This is the front half of a pocket abacus frame; we need 100,000 a year. Datum: centre of the seam, x lengthwise, z toward the user.

- **Back shell (ABS):** meets it at z = 0, outline 117 × 60 mm, corners 3 mm. Its inner wall is 108 × 51 mm inside and 1.2 mm thick. Outside that runs an open channel 2.1 mm wide and 7.55 mm deep, each face drafted 1°.
- **Rods:** seven, 3 mm thick, along y in the seam plane, 14.7 mm apart about x = 0, ending at y = ±28.5.
- **Crossbar:** at y = 11.7, with end tongues 3 mm thick reaching x = ±56.5 and z = 3.
- **Beads:** stop at y = ±25.5, reach z = 6.98, and are worked from the front.

A lifted bead can put 30 N on one rod seat; a bead driven outward puts 15 N on this piece's wall. The halves must align themselves, hold while being joined, and never open. Stay below z = 9.

The beads need an open front, so this is a ring. It is moulded in ABS, the shell's own plastic, so that solvent cement fuses the two outer walls. Its face is at 7.25 mm, 0.27 mm beyond the beads.

The border is a channel with 1.2 mm walls, which avoids the sink of a solid 4.5 mm bar. With 15 N at 4 mm from its root, spread over about 12 mm, the inner wall sees some 21 MPa.

Half-round rod seats of 3.1 mm and tongue pockets 2.9 mm wide open at the seam, so the mould needs no slides. The pockets are 0.1 mm tight on the tongues.

Eight flat pegs, 4 mm long and 2.2 mm wide, wedge in the shell's 2.1 mm channel and hold it while the cement sets. They taper with the channel, have a 0.3 mm lead-in and stand on ribs. Those at x = ±22 pass between rods; those in the ends, at y = ±20, miss the tongues.

CAD program (CadQuery, mm):

```python
"""Front frame."""

import cadquery as cq

LENGTH, WIDTH, CORNER = 117, 60, 3
FRONT_DEPTH = 7.25
BORDER, INNER_CORNER = 4.5, 1  # from the outside to the bead field
WALL, ROOT, DRAFT = 1.2, 0.3, 1
EDGE = 0.5
GRIP, LEAD = 0.1, 0.3  # interference of pegs and tongues, lead-in of pegs
CHANNEL = BORDER - 2 * WALL
PEG_T, PEG_H, PEG_X, PEG_Y = 1, 4, 22, 20
RODS, PITCH, ROD_D = 7, 14.7, 3
ROD_L = 57
SEAT_D = ROD_D + 0.1
BEAM_Y, BEAM_T = 11.7, 3
BEAM_GAP = 0.5
BEAM_L = LENGTH - 2 * (BORDER + BEAM_GAP)
TONGUE_L = 3
TONGUE_FRONT = 3


def rounded_block(inset, corner, height, taper):
    """Drafted block with rounded corners, inset from the outside of the frame."""
    profile = cq.Sketch().rect(LENGTH - 2 * inset, WIDTH - 2 * inset).vertices().fillet(corner)
    return cq.Workplane("XY").placeSketch(profile).extrude(height, taper=taper)


def frame_half(depth, roof, roof_r, pocket):
    """Outer and inner wall on the seam at z = 0, with the rod seats and the pockets for the beam."""
    half = rounded_block(0, CORNER, depth, DRAFT).faces(">Z").edges().fillet(EDGE)
    channel = (
        rounded_block(WALL, CORNER - WALL, depth - WALL, DRAFT)
        .cut(rounded_block(BORDER - WALL, INNER_CORNER + WALL, depth - WALL, -DRAFT))
        .faces(">Z").edges().fillet(ROOT)
    )
    half = half.cut(channel).cut(rounded_block(BORDER, INNER_CORNER, roof, DRAFT))
    x, y = LENGTH / 2 - BORDER, WIDTH / 2 - BORDER
    half = half.edges(cq.selectors.BoxSelector((-x, -y, roof - 0.01), (x, y, roof + 0.01))).fillet(roof_r)
    # Half-round rod seats
    seats = (
        cq.Workplane("XZ")
        .rarray(PITCH, 1, RODS, 1)
        .circle(SEAT_D / 2)
        .extrude(ROD_L / 2, both=True)
    )
    # Pockets that grip the tongues
    pockets = (
        cq.Workplane("XY")
        .box(BEAM_L + 2 * TONGUE_L, BEAM_T - GRIP, pocket, centered=(True, True, False))
        .edges("|X and >Z").fillet(ROOT)
        .translate((0, BEAM_Y, 0))
    )
    return half.cut(seats).cut(pockets)


def peg_profiles(width):
    """Rectangles across the channel at every peg."""
    return (
        cq.Workplane("XY")
        .pushPoints([(x * PEG_X, y * (WIDTH - BORDER) / 2) for x in (-1, 1) for y in (-1, 1)])
        .rect(PEG_T, width)
        .pushPoints([(x * (LENGTH - BORDER) / 2, y * PEG_Y) for x in (-1, 1) for y in (-1, 1)])
        .rect(width, PEG_T)
    )


# The open ring on the working side
frame = frame_half(FRONT_DEPTH, FRONT_DEPTH, EDGE, TONGUE_FRONT)
# Each peg stands on a rib across the channel
ribs = peg_profiles(CHANNEL + WALL).extrude(FRONT_DEPTH - WALL, taper=-DRAFT / 2)
pegs = peg_profiles(CHANNEL + GRIP).extrude(PEG_H, taper=DRAFT).mirror("XY")
frame = frame.union(ribs).union(pegs)
frame = frame.faces("<Z").edges().filter(lambda edge: edge.Length() < PEG_T).chamfer(LEAD)

result = frame
```
